Where the propeller notch cuts into a drone's left wing, the gap between the two skins must be closed, and a 1.5 mm plate on top of the wing needs something to screw into. Taking as datum the point where the root rib's outboard face meets the notch, the notch runs 150 mm outboard while moving 15 mm aft, turns through a 12 mm radius and runs 45 mm aft to the wing's rear edge; the skins are 13 to 17 mm apart along the first run and about 9 mm at the rear edge, wrap into the notch with 4° of draft, and the plate's 2.2 x 6.5 mm tapping screws stand at (3.5, -17.3), (16.5, -23.3) and (22.5, -5.3), x outboard and y aft. The plate only keeps the rear edge in line, but handling can load it with 20 N at its free end, 27 mm inboard of the first screw; 60 are needed a year.

The strip follows a bent line, a changing height and a draft, and it has to carry screws. Printed PA12 does all of that in one piece, and a tapping screw cuts its own thread in it.

The strip is about 3.2 mm wide at the chord plane and a little less at top and bottom, because its face leans with the skins. They wrap round it and are glued to it.

Three posts, 6.4 mm across, stand under the plate's screws and reach from skin to skin, so tightening doesn't crush the wing. Their holes are 1.7 mm. Lifting the plate's free end with 20 N pulls the nearest screw with about 20 x 46 / 19 = 48 N, which some 4.6 mm of thread in nylon takes easily.

Thin 1.5 mm walls tie the posts to each other and to the strip. A foot of the same thickness is glued to the root rib.

CAD program (CadQuery, mm):

```python
"""Left notch edge, in the aircraft's frame: x to the left tip, y aft, z up from the chord plane.
The brief's datum lies at x = 66.5, y = 338.3. The root fitting is the plate on top of the wing."""

import math
import cadquery as cq

UPPER, LOWER = 1, -1
ROOT_X, TIP_X = 63.5, 797
NOSE_ROOT, NOSE_TIP = -2, 391  # leading edge
REAR_ROOT, REAR_TIP = 355, 560  # rear edge of the fixed wing
NOTCH_X, NOTCH_ROOT_Y, NOTCH_Y, NOTCH_R = 217, 338, 353, 12  # propeller notch
SECTION_AT = (0, 0.6, 1.5, 3, 6, 12, 20, 31, 42, 55, 70, 85, 100)  # per cent of the fixed chord
SECTION = {UPPER: (0, 1.15, 1.85, 2.7, 4, 5.7, 7, 7.75, 7.7, 6.9, 5.3, 3.4, 1.5), LOWER: (0, -0.75, -1.17, -1.65, -2.35, -3.2, -3.7, -3.9, -3.75, -3.35, -2.7, -1.95, -1.2)}
SKIN = 0.25
PLY = 3
EDGE_T, NOTCH_DRAFT = 3.5, 4  # the skins wrap round a strip that closes the notch
FITTING_T = 1.5
FITTING_SCREWS = [(70, 321), (83, 315), (89, 333)]


def lead_y(x):
    return NOSE_ROOT + (NOSE_TIP - NOSE_ROOT) * (x - ROOT_X) / (TIP_X - ROOT_X)


def rear_y(x):
    return REAR_ROOT + (REAR_TIP - REAR_ROOT) * (x - ROOT_X) / (TIP_X - ROOT_X)


def chord(x):
    return rear_y(x) - lead_y(x)


def profile(x, half, out=0.0):
    """The upper or lower line of the wing's section at x, from nose to rear edge, moved outward by out."""
    at, high = SECTION_AT, SECTION[half]
    slope = (high[-1] - high[-2]) / (at[-1] - at[-2])
    unit, steps = chord(x) / 100, [math.sqrt(a / 100) for a in at]
    points = [cq.Vector(x, lead_y(x) + a * unit, h * unit) for a, h in zip(at, high)]
    ends = [cq.Vector(0, 0, high[1] * unit / steps[1]), cq.Vector(0, 1, slope) * (2 * chord(x) * steps[-1])]
    line = cq.Edge.makeSpline(points, tangents=ends, parameters=steps, scale=False)
    if out:
        ways = [line.tangentAt(s, mode="parameter") for s in steps]
        points = [p + cq.Vector(0, -w.z, w.y) * (out * half) for p, w in zip(points, ways)]
        line = cq.Edge.makeSpline(points, tangents=ends, parameters=steps, scale=False)
    return line


def surface_z(x, y, half=UPPER, out=0.0):
    """Height of the wing's surface over a place in plan."""
    curve, low, high = profile(x, half, out), 0.0, 1.0
    for _ in range(30):
        middle = (low + high) / 2
        point = curve.positionAt(middle, mode="parameter")
        low, high = (middle, high) if point.y < y else (low, middle)
    return point.z


def closed(upper, lower):
    """A wire from two lines that meet at the nose and are joined at the rear edge."""
    return cq.Wire.assembleEdges([upper, cq.Edge.makeLine(upper.endPoint(), lower.endPoint()), lower])


def lofted(wires):
    """A ruled solid with its faces turned outward."""
    return cq.Solid.makeSolid(cq.Solid.makeLoft(wires, True).Shells()[0])


def wing_solid(x0, x1, out=0.0):
    return lofted([closed(profile(x, UPPER, out), profile(x, LOWER, out)) for x in (x0, x1)])


def fitting_plane():
    """The wing's top under the root fitting, on the left."""
    a, b, c = (cq.Vector(x, y, surface_z(x, y, UPPER, SKIN + 0.03)) for x, y in FITTING_SCREWS)
    normal = (b - a).cross(c - a).normalized()
    return cq.Plane(a, cq.Vector(normal.z, 0, -normal.x), normal)


def on_fitting(plane, x, y):
    o, n = plane.origin, plane.zDir
    return cq.Vector(x, y, o.z - (n.x * (x - o.x) + n.y * (y - o.y)) / n.z)


def notch_y(x):
    return NOTCH_ROOT_Y + (NOTCH_Y - NOTCH_ROOT_Y) * (x - ROOT_X) / (NOTCH_X - ROOT_X)


def notch(grown=0.0, z=0.0):
    """Outline, at height z, of what the propeller notch takes from the left wing in plan."""
    corner = (NOTCH_X + grown, notch_y(NOTCH_X + grown) - grown, z)
    plan = cq.Wire.makePolygon(
        [cq.Vector(*p) for p in ((0, notch_y(0) - grown, z), corner, (NOTCH_X + grown, 500, z), (0, 500, z))],
        close=True,
    )
    inner = cq.Workplane(obj=plan).vertices(cq.selectors.NearestToPointSelector(corner)).vals()
    return plan.fillet2D(NOTCH_R + grown, inner)


def notch_room(half, grown=0.0):
    """The notch over or under the chord plane, with draft."""
    return lofted([notch(grown + z * math.tan(math.radians(NOTCH_DRAFT)), half * z) for z in (-30, 16)])


CORE_X = ROOT_X + PLY


def make_left_notch_edge():
    """Closes the wing at the propeller notch and takes the root fitting's screws."""
    edge = cq.Workplane("XY", origin=(0, 0, -30)).add(notch(EDGE_T, -30)).toPending().extrude(60)
    last_x = FITTING_SCREWS[-1][0]
    for (x0, y0), (x1, y1) in zip(FITTING_SCREWS, [*FITTING_SCREWS[1:], (last_x, notch_y(last_x))]):
        length, angle = math.hypot(x1 - x0, y1 - y0), math.degrees(math.atan2(y1 - y0, x1 - x0))
        edge = edge.union(
            cq.Workplane("XY", origin=((x0 + x1) / 2, (y0 + y1) / 2, -30))
            .slot2D(length + 1.5, 1.5, angle)
            .extrude(60)
        )
    edge = edge.union(cq.Workplane("XY", origin=(0, 0, -30)).pushPoints(FITTING_SCREWS).circle(3.2).extrude(60))
    edge = edge.union(  # foot on the root rib
        cq.Workplane("XY", origin=(CORE_X, FITTING_SCREWS[0][1], -30))
        .rect(1.5, NOTCH_ROOT_Y - FITTING_SCREWS[0][1], centered=False)
        .extrude(60)
    )
    edge = edge.intersect(cq.Workplane(obj=wing_solid(CORE_X, NOTCH_X + 10, -0.1)))
    for half in (UPPER, LOWER):
        edge = edge.cut(cq.Workplane(obj=notch_room(half, SKIN + 0.1)))
    plane = fitting_plane()
    for x, y in FITTING_SCREWS:
        top = on_fitting(plane, x, y) + plane.zDir * FITTING_T
        edge = edge.cut(cq.Workplane(cq.Plane(top, plane.xDir, plane.zDir)).circle(0.85).extrude(-8.5))
    return edge


result = make_left_notch_edge()
```
